A servo motor's electrical receptacle is screwed to the flat front of its aluminium cap. Oil mist and dust must not get in between the two.

All sizes from the receptacle's axis:
- Receptacle flange: 33 mm square, corners R3, four M3 screws on a 27 mm square. Their tapped holes run through into the motor, and thread lock seals them.
- Its insert, 18 mm in diameter, passes into a 19 mm opening in the cap.
- Two sunk screw heads in the cap's face lie under the flange, in 5 mm recesses centred 13.5 mm from the axis at 160 and 340°. They open into the motor and must be sealed off as well.
- The cap's face is at least 45 mm round, with a 0.3 mm edge chamfer. A cable grommet 6.8 mm wide sits in it, 20 mm below the axis.
- The joint may take up 1.5 mm at most.
- Indoors, 10 to 35 °C, with the motor warm.
- 300 a year.

Oil mist points to nitrile, and a flat joint to a gasket cut from sheet, which needs no mould.

The outline repeats the flange, 33 mm square with R3 corners. It therefore covers both sunk screws, whose recesses reach 16 mm from the axis, and its corners end 22.1 mm out, just inside the cap's chamfer. The lower edge clears the grommet by 0.1 mm until the screws are tightened. The squeezed rubber then bulges by more than that and touches the grommet, which is soft rubber too and gives way.

The hole is 19 mm, equal to the cap's opening. That clears the insert by 0.5 mm all round and leaves 1.5 mm of rubber between hole and recesses. Where the gasket is 7 mm wide, squeezing it from 1 to 0.8 mm makes it bulge by about 0.9 mm at each edge, so there it touches the insert, which does no harm. Outside the recesses 1.3 mm is left to the edge, which is the narrowest sealing land. Four 3.2 mm holes pass the screws.

The sheet is 1 mm thick and is squeezed by 0.2 mm, enough to take up a milled face. Tightness is to be tested.

CAD program (CadQuery, mm):

```python
"""Receptacle gasket."""

import cadquery as cq

RECEPTACLE_SQ = 33
RECEPTACLE_R = 3
RECEPTACLE_HOLES = 27
INSERT_WAY = 19
GASKET_T = 1


def corners(dx, dz, z=0):
    return [(sx * dx / 2, z + sz * dz / 2) for sx in (-1, 1) for sz in (-1, 1)]


RECEPTACLE_SCREWS = corners(RECEPTACLE_HOLES, RECEPTACLE_HOLES)


def receptacle_flange(bore, thickness):
    return (
        cq.Workplane("XY")
        .rect(RECEPTACLE_SQ, RECEPTACLE_SQ)
        .extrude(thickness)
        .edges("|Z")
        .fillet(RECEPTACLE_R)
        .cut(cq.Workplane("XY").circle(bore / 2).extrude(thickness))
        .cut(cq.Workplane("XY").pushPoints(RECEPTACLE_SCREWS).circle(1.6).extrude(thickness))
    )


gasket = receptacle_flange(INSERT_WAY, GASKET_T)

result = gasket
```
